Datum: centre of the lower joint face; x across, y to the back, z up. Millimetres.
- Job: fixed body round a gripper's swivel piston and shaft.
- Below: body 42 × 28; M2.5 screws (±16, ±4.8); 3 mm dowels (±17.5, 0); air at (±12.3, 10.3); an O-ring shuts the drilling at (−13.7, −8.8); oval partition 28.2 × 23.2, 3 high, enters.
- Piston: oval 27 × 22, crown up to z 38.
- Shaft: seal for a 21.2 bore at z 39.4–41.4; bearings Ø21 at z 43–48 and 49–54.
- Above: head turns over z 54.5 (ring groove Ø14.6–23.8 up to 55.2); its stop leg sweeps radius 14–21 down to z 46.5 and meets M4 screws at x ±17, z 49.
- Front: M5 air (±14, z 5.5); M3 (±17.5, z 31.9).
- Back: 3 mm dowels (±17.5, z 20.5); M3 bolts pass at z 14.5; spare M3 air, plugged (±11, z 8).
- Grease access: both sides, z 33.5.
- 8 bar; 960 N down; 10 Nm tilt.
- 600 a year.

Pressure, sliding seals and bearing seats all meet in one block, so I mill it from 6061 bar, one set-up a face, and hard anodise it. At 600 a year a casting tool saves little, because nearly every surface is machined anyway.

The 42 × 28 outline leaves 3 mm of wall beside the 22 mm oval and room at the corners for the air drillings. The cylinder's mouth is 22.7 wide up to just above the lower air slots, then closes in a shallow cone, so the piston's seal meets no slot edge on its way in. The seal bore has the same cone.

A 1 mm lip parts the two bearing seats. 960 N on its 62 mm² is 15 MPa. The neck is Ø27, 3 mm thick round the bearings, and clears the stop leg by 0.5; so does the deck at z 46. Behind the neck a ridge carries the M4 screws, with pockets for their nuts.

CAD program (CadQuery, mm):

```python
"""Upper housing. The oval swivel cylinder and the bearing neck. Origin: middle of the joint face."""

import cadquery as cq
from math import atan2, cos, degrees, radians, sin, tan


class Drilling:
    """A hole as a drawing calls it out. Depths count from the face."""

    def __init__(
        self,
        d,              # finished diameter
        depth,          # of that diameter
        pilot=0,        # drill under a thread or a reamer
        drilled=0,      # depth of the pilot
        pitch=0,        # of a thread
        lead=0.2,       # chamfer at the mouth
        head=(),        # counterbore: diameter, depth
        point=140,      # of the drill; 180 leaves a flat floor
        through=False,
    ):
        self.d, self.depth = d, depth
        self.pilot, self.drilled = pilot, drilled
        self.pitch, self.lead, self.head = pitch, lead, head
        self.point, self.through = point, through


EDGE = 0.3          # broken outside edges
LEAD = 0.3          # lead-in of bores, spigots and shaft ends
SEAL_LEAD, SEAL_LEAD_L = 0.35, 1.2                      # 16 deg cone over which a moving seal goes in
BODY_W, BODY_D = 42, 28
LOWER_H = 27.5
DECK_H = 46                         # upper housing, from the joint face to the deck
NECK_D, NECK_H, NECK_CHAMFER, NECK_FILLET = 27, 8, 1.5, 2
UPPER_H = DECK_H + NECK_H
RIM_D = 23.2
RIM_H = 0.9
RIDGE_Y = 4                         # front face of the ridge that carries the trim screws
TRIM_X = 17
TRIM_Z = 49
NUT_POCKET_R, NUT_POCKET_DEPTH = 5.5, 4     # behind the ridge
MOUNT_X = 17.5
CROSS_BOLT_Z, CROSS_PIN_Z = 14.5, 20.5
PIN_HOLE = Drilling(3, 5.3, 2.8, 6)
CROSS_BOLT_HOLE = Drilling(3.4, BODY_D, head=(6, 3.4), lead=0, through=True)
TRIM_THREAD = Drilling(4, BODY_D / 2 - NUT_POCKET_DEPTH - RIDGE_Y, 3.3, pitch=0.7, through=True)
TIE_X = 16
TIE_Y = 4.8
TIE_THREAD = Drilling(2.5, 6.5, 2.05, 7.5, 0.45)
SWIVEL_PORT_X, SWIVEL_PORT_Z = 14, 5.5
REAR_PORT_X, REAR_PORT_Z = 11, 8
REAR_RISER = (12.3, 10.3)           # upright drillings of the swivel cylinder
FRONT_RISER = (-13.7, -8.8)
BALL_D = 2.5
AIR_PORT = Drilling(5, 5, 4.2, 6.3, 0.8, point=180)
REAR_PORT = Drilling(3, 3.8, 2.5, 4.6, 0.5)
LONG_RISER = Drilling(2.5, 29.5, lead=0)
MIDDLE_RISER = Drilling(2, 23.8, lead=0)
SHORT_RISER = Drilling(2, 9.5, lead=0)
BALL_RISER = Drilling(BALL_D - 0.06, 2.5, 2.3, 22.5)    # meets the front riser from above; a pressed ball shuts it
AIR_SLOT_D, AIR_SLOT_H, AIR_SLOT_DEPTH = 12, 1.2, 2.9   # keyseat cuts from the bores into the risers
SWIVEL_PORT_AIM = -50               # direction of the slot to the right-hand port
OVAL_W, OVAL_FLAT, OVAL_DEPTH = 22, 5, 38
OVAL_MOUTH, OVAL_MOUTH_Z = OVAL_W + 2 * SEAL_LEAD, SWIVEL_PORT_Z + AIR_SLOT_H / 2 + 0.1     # wider than the seal, which passes the air slots untouched
RECESS_W = 23.4
FLANGE_H = 3
RECESS_H = FLANGE_H + 0.05
SIDE_Z = 33.5                       # side plugs above the joint face; the thread is greased through their holes
SIDE_BORE, SIDE_BORE_DEPTH, SIDE_THROAT = 8, 6.2, 6
CLIP_D = 8.4
CLIP_GROOVE_W = 0.9
CLIP_DEPTH = 0.9
BEARING_OD = 21
BEARING_W = 5
BEARING_SEAT = BEARING_OD - 0.012
LIP_D, LIP_H = 19, 1
LIP_Z = UPPER_H - BEARING_W - LIP_H
SEAL_BORE = 21.2                    # the lower bearing passes through it without touching
RAIL_SCREW_Z = 59.4
RAIL_THREAD = Drilling(3, 6, 2.5, 7.2, 0.5)
OUTWARD = {"+X": "YZ", "-X": "ZY", "+Y": "ZX", "-Y": "XZ", "+Z": "XY", "-Z": "YX"}
ON_FACE = (True, True, False)


def pair(x, y, z):
    """A point and its mirror image, left and right."""
    return [(-x, y, z), (x, y, z)]


def four(x, y, z):
    return [(-x, -y, z), (x, -y, z), (x, y, z), (-x, y, z)]


def polar(origin, length, angle):
    return origin[0] + length * cos(radians(angle)), origin[1] + length * sin(radians(angle))


def turned(points):
    """A turned piece, from its (radius, z) outline."""
    return cq.Workplane("XZ").polyline(points).close().revolve(360, (0, 0, 0), (0, 1, 0))


def oval(width, height):
    """The swivel cylinder at that width, from the joint face up."""
    return cq.Workplane("XY").slot2D(OVAL_FLAT + width, width).extrude(height)


def cut_at(body, cutter, face, points):
    """Cuts a turned piece into the body, at points on the face that looks that way."""
    for p in points:
        body = body.cut(cq.Workplane(obj=cutter.val().moved(cq.Plane.named(OUTWARD[face], p).location)))
    return body


def drill(hole):
    """The cutter of a Drilling, with its mouth at the origin."""
    r, core = hole.d / 2, (hole.pilot or hole.d) / 2
    if hole.head:
        mouth = [(hole.head[0] / 2, 0), (hole.head[0] / 2, -hole.head[1]), (r, -hole.head[1])]
    else:
        mouth = [(r + hole.lead, 0), (r, -hole.lead)] if hole.lead else [(r, 0)]
    if hole.through:
        end = [(r, -hole.depth - 0.5), (0, -hole.depth - 0.5)]
    else:
        bottom = hole.drilled or hole.depth
        step = [(core, -hole.depth), (core, -bottom)] if hole.pilot else []
        end = [(r, -hole.depth), *step, (0, -bottom - round(core / tan(radians(hole.point / 2)), 3))]
    return turned([(0, 0), *mouth, *end])


def groove(d, floor_d, z, width):
    """The four corners of a groove in a (radius, z) outline, from z onward; in the outline of a bore it leaves a lip."""
    return [(d / 2, z), (floor_d / 2, z), (floor_d / 2, z + width), (d / 2, z + width)]


SWIVEL_PORTS = pair(SWIVEL_PORT_X, -BODY_D / 2, SWIVEL_PORT_Z)
SWIVEL_REAR_PORTS = pair(REAR_PORT_X, BODY_D / 2, REAR_PORT_Z)
UPPER_JOINT_HOLES = [
    (PIN_HOLE, pair(MOUNT_X, 0, 0)),
    (TIE_THREAD, four(TIE_X, TIE_Y, 0)),
    (LONG_RISER, [(-REAR_RISER[0], REAR_RISER[1], 0)]),
    (MIDDLE_RISER, [(*FRONT_RISER, 0)]),
    (SHORT_RISER, [(*REAR_RISER, 0)]),
]
UPPER_DECK_HOLES = [(BALL_RISER, [(*FRONT_RISER, DECK_H)])]
UPPER_FRONT_HOLES = [
    (AIR_PORT, SWIVEL_PORTS),
    (CROSS_BOLT_HOLE, pair(MOUNT_X, -BODY_D / 2, CROSS_BOLT_Z)),
    (RAIL_THREAD, pair(MOUNT_X, -BODY_D / 2, RAIL_SCREW_Z - LOWER_H)),
]
TRIM_SEATS = pair(TRIM_X, BODY_D / 2 - NUT_POCKET_DEPTH, TRIM_Z)
UPPER_REAR_HOLES = [(REAR_PORT, SWIVEL_REAR_PORTS), (PIN_HOLE, pair(MOUNT_X, BODY_D / 2, CROSS_PIN_Z)), (TRIM_THREAD, TRIM_SEATS)]
REAR_AIM = degrees(atan2(REAR_RISER[1], REAR_RISER[0] - OVAL_FLAT / 2))
FRONT_AIM = degrees(atan2(FRONT_RISER[1], FRONT_RISER[0] + OVAL_FLAT / 2))
SWIVEL_SLOT_R = (OVAL_W - AIR_SLOT_D) / 2 + AIR_SLOT_DEPTH
SWIVEL_AIR_SLOTS = [    # the right-hand pair feeds the room under the piston, the left-hand pair the room above it
    (*polar((OVAL_FLAT / 2, 0), SWIVEL_SLOT_R, SWIVEL_PORT_AIM), SWIVEL_PORT_Z - AIR_SLOT_H / 2),
    (*polar((OVAL_FLAT / 2, 0), SWIVEL_SLOT_R, REAR_AIM), SWIVEL_PORT_Z - AIR_SLOT_H / 2),
    (*polar((-OVAL_FLAT / 2, 0), SWIVEL_SLOT_R, 180 - REAR_AIM), LONG_RISER.depth - AIR_SLOT_H),
    (*polar((-OVAL_FLAT / 2, 0), SWIVEL_SLOT_R, FRONT_AIM), OVAL_DEPTH - AIR_SLOT_H),
]


def neck():
    """The round neck and the ridge behind it."""
    ridge = cq.Workplane("XY", origin=(0, RIDGE_Y, DECK_H)).box(BODY_W, BODY_D / 2 - RIDGE_Y, NECK_H, centered=(True, False, False))
    return (
        cq.Workplane("XY", origin=(0, 0, DECK_H))
        .circle(NECK_D / 2)
        .extrude(NECK_H)
        .union(ridge)
        .edges("|Z")
        .filter(lambda e: abs(e.Center().y - RIDGE_Y) < 0.01 and abs(e.Center().x) < NECK_D / 2)
        .fillet(NECK_FILLET)
        .faces(">Z")
        .edges()
        .filter(lambda e: e.Center().y < RIDGE_Y + 0.01)
        .chamfer(NECK_CHAMFER)
    )


def nut_pockets():
    """Room for the trim screws' lock nuts; open to the top and the sides."""
    reach = 2 * NUT_POCKET_R
    return (
        cq.Workplane("XZ", origin=(0, BODY_D / 2, 0))
        .pushPoints([(side * (TRIM_X + reach - NUT_POCKET_R), TRIM_Z + reach - NUT_POCKET_R) for side in (-1, 1)])
        .rect(2 * reach, 2 * reach)
        .extrude(NUT_POCKET_DEPTH)
        .edges("|Y")
        .fillet(NUT_POCKET_R)
    )


housing = (
    neck()
    .union(cq.Workplane("XY").box(BODY_W, BODY_D, DECK_H, centered=ON_FACE))
    .intersect(cq.Workplane("XY").box(BODY_W, BODY_D, UPPER_H, centered=ON_FACE).edges("|Z").chamfer(EDGE))
    .union(cq.Workplane("XY", origin=(0, 0, UPPER_H)).circle(RIM_D / 2).extrude(RIM_H))
)

# Cylinder with its mouth, and the recess that holds the partition
housing = housing.cut(oval(RECESS_W, RECESS_H)).cut(oval(OVAL_MOUTH, OVAL_MOUTH_Z)).cut(oval(OVAL_W, OVAL_DEPTH))
for z, width, size, length in ((0, RECESS_W, LEAD, LEAD), (OVAL_MOUTH_Z, OVAL_W, SEAL_LEAD, SEAL_LEAD_L)):
    housing = housing.cut(
        cq.Workplane("XY", origin=(0, 0, z))
        .slot2D(OVAL_FLAT + width + 2 * size, width + 2 * size)
        .workplane(offset=length)
        .slot2D(OVAL_FLAT + width, width)
        .loft(ruled=True)
    )

# Seal bore and both bearing seats, with the lip between them
seat, rim_top = BEARING_SEAT / 2, UPPER_H + RIM_H
housing = housing.cut(turned([
    (0, OVAL_DEPTH), (SEAL_BORE / 2 + SEAL_LEAD, OVAL_DEPTH), (SEAL_BORE / 2, OVAL_DEPTH + SEAL_LEAD_L), (SEAL_BORE / 2, LIP_Z - BEARING_W),
    (seat, LIP_Z - BEARING_W), *groove(BEARING_SEAT, LIP_D, LIP_Z, LIP_H),
    (seat, rim_top - LEAD), (seat + LEAD, rim_top), (0, rim_top),
]))

# Greasing holes in the sides
side_hole = turned([
    (0, 0), (SIDE_BORE / 2 + LEAD, 0), (SIDE_BORE / 2, -LEAD),
    *groove(SIDE_BORE, CLIP_D, -CLIP_DEPTH, -CLIP_GROOVE_W),
    (SIDE_BORE / 2, -SIDE_BORE_DEPTH), (SIDE_THROAT / 2, -SIDE_BORE_DEPTH),
    (SIDE_THROAT / 2, -BODY_W / 4), (0, -BODY_W / 4),
])
for face, point in zip(("-X", "+X"), pair(BODY_W / 2, 0, SIDE_Z)):
    housing = cut_at(housing, side_hole, face, [point])

housing = housing.cut(nut_pockets())
for face, holes in (("-Z", UPPER_JOINT_HOLES), ("+Z", UPPER_DECK_HOLES), ("-Y", UPPER_FRONT_HOLES), ("+Y", UPPER_REAR_HOLES)):
    for hole, points in holes:
        housing = cut_at(housing, drill(hole), face, points)
for point in SWIVEL_AIR_SLOTS:
    housing = housing.cut(cq.Workplane("XY", origin=point).circle(AIR_SLOT_D / 2).extrude(AIR_SLOT_H))

result = housing
```
